Steel container doors have to fold back by up to 180° and lie in front of the wall post beside them. We need the hinge half that sits on the leaf, four to a door.

All sizes are from the hinge axis with the door shut.

- The leaf's outer face is 33 mm behind the axis. Its edge starts 50 mm to the side, with an 80 mm wide tube whose corner radius is 5 mm.
- On the other side, the post begins at 30 mm; its face is 20 mm in front of the axis.
- The container's envelope ends 22 mm in front of the axis.
- The fixed half is a bracket with two ears, 88 mm apart inside. It reaches 18 mm in front of the axis, and its back is 22 mm to the post's side. The pin is 11.95 mm thick.
- Igniting gas pushes a leaf of 1420 x 2280 mm outward with 5 kPa. At most half goes to the hinges: 2 kN each.

Outdoor use. 16 per container, 3200 a year.

To fold back past the post, the blade must be cranked. Its plate lies on the leaf's face, 25 to 33 mm behind the axis. Turned by 180° it is as far in front, so it passes the post's face with 5 mm to spare and the bracket with 7 mm.

A thick eye, a neck and a thin plate in one piece would waste much bar, so at 3200 a year it is investment cast in steel. Only the eye is drilled, to 12.2 mm, for 0.25 mm of play on the pin. The eye is 28 mm across and stays 8 mm inside the envelope.

The blade is 86 mm high, 2 mm less than the gap between the ears. Its plate laps the tube by 72 mm for the weld. It is 8 mm thick, and bends most where it meets the tube's flat, 55 mm from the axis: 2000 x 55 / (86 x 8² / 6) = 120 MPa. A 6 mm radius eases the inner corner at the neck. It is painted with the leaf.

CAD program (CadQuery, mm):

```python
"""Hinge blade. The eye is on the z axis; the neck is cranked so that the leaf folds back past its post."""

import math

import cadquery as cq

STILE = 80
HINGE_X = 50
HINGE_Y = 33
BLADE_H = 86
BLADE_T = 8
EYE_D = 12.2

back, tip = HINGE_Y - BLADE_T, HINGE_X + STILE - 8

base = cq.Workplane("XY", origin=(0, 0, -BLADE_H / 2))
barrel = base.circle(14).extrude(BLADE_H)

blade = (
    base.polyline([(0, 0), (12, 0), (12, back), (tip, back), (tip, HINGE_Y), (0, HINGE_Y)])
    .close()
    .extrude(BLADE_H)
    .edges(cq.selectors.NearestToPointSelector((12, back, 0)))
    .fillet(6)
    .edges(cq.selectors.NearestToPointSelector((0, HINGE_Y, 0)))
    .fillet(14)
    .union(barrel)
    .edges("|Z")
    .filter(lambda e: e.Center().y > 1 and abs(math.hypot(e.Center().x, e.Center().y) - 14) < 0.01)
    .fillet(1)
    .cut(base.circle(EYE_D / 2).extrude(BLADE_H))
)

result = blade
```
